In a load-balancing arm, two track rollers on one axle press upward while the arm moves in and out. Each needs a track in the slot of its side plate.

- Roller: 47 mm diameter; its axis travels 245 mm, level.
- Side plate: 20 mm thick, structural steel. The recess over the roller is 277 mm long with 6 mm corner radii; its roof lies 43.5 mm above the roller's axis.
- Three M6 screws come down through the plate, 79 mm apart, the middle one at mid-travel. They reach 7.5 mm past the recess roof.
- A bronze washer slides on the plate's inner face, across the track; nothing may stand proud there.
- Load: up to about 7.5 kN per roller, with the payload to one side.
- Indoors, light grease. 200 a year.

The roller's top is 23.5 mm above its axis and the recess roof 43.5 mm, so the bar is 20 mm high. At 265 mm long it runs 10 mm past the roller's contact line at each end and stays clear of the recess corners.

I make it 18 mm wide in the 20 mm plate. Set centrally, it lies 1 mm back from the face where the washer slides.

Over 18 mm of line contact, 7.5 kN gives about 800 MPa. Structural steel would roll out under that, which is why the track is a separate piece and not the plate's own edge. C45 is sawn, milled and tapped soft; then the running face is induction-hardened and ground. The three M6 threads are 12 mm deep from the top, so the screws never bottom and the running face stays unbroken.

The model, in build123d:

```python
"""Rail. Its origin is the middle of the running face, 23.5 above the roller's axis at mid-travel; the threads open on top."""

import math
from build123d import *

RATIO = 8
TRACK_Z, SLOT_X = 2984, -270
TOOL_OUT, TOOL_DROP = 72, 180  # tool flange, from the wrist pin
RADIUS = (525, 2240)
POSE_HEIGHT = 840
PITCH = {4: 0.7, 5: 0.8, 6: 1, 8: 1.25, 10: 1.5, 12: 1.75, 16: 2, 20: 2.5, 24: 3}
G38, G18 = 16.66, 9.73  # ISO 228 G3/8 and G1/8
PITCH.update({G38: 1.337, G18: 0.907})
CORE = {4: 3.3, 5: 4.2, 6: 5, 8: 6.8, 10: 8.5, 12: 10.2, 16: 14, 20: 17.5, 24: 21, G38: 15.25, G18: 8.8}
RAIL = 20
RAIL_W = 18
RAIL_OVER = 10
RAIL_PITCH = 79
RAIL_TAP = 12


def axles(radius, height):
    """Three places on the arm as (x, z): the wrist pin at its outer end, the rear axle, which carries the rollers, and the lift axle, where the arm is raised. They lie on one line, 7 to 1."""
    wrist = Vector(TOOL_OUT - radius, height + TOOL_DROP)
    rear = Vector((RATIO * SLOT_X - wrist.X) / (RATIO - 1), TRACK_Z)
    return wrist, rear, rear + (wrist - rear) / RATIO


TRACK_X = [axles(r, POSE_HEIGHT)[1].X for r in RADIUS]
TRAVEL = TRACK_X[1] - TRACK_X[0]
RAIL_LEN = TRAVEL + 2 * RAIL_OVER
UP, DOWN = (Align.CENTER, Align.CENTER, Align.MIN), (Align.CENTER, Align.CENTER, Align.MAX)


def hole(d, depth):
    """A hole from each location, down its z."""
    Cylinder(d / 2, depth, align=DOWN, mode=Mode.SUBTRACT)


def drill_depth(m, depth, pitch=None):
    return math.ceil(depth + 2 * (pitch or PITCH[m]))


def tapped(m, depth, pitch=None):
    """A blind thread, and its core hole under it; pitch, if it is a fine one."""
    hole(m, depth)
    hole(m - pitch if pitch else CORE[m], drill_depth(m, depth, pitch))


with BuildPart() as rail:
    Box(RAIL_LEN, RAIL_W, RAIL, align=UP)
    with Locations(*[(k * RAIL_PITCH, 0, RAIL) for k in (-1, 0, 1)]):
        tapped(6, RAIL_TAP)

result = rail.part
```
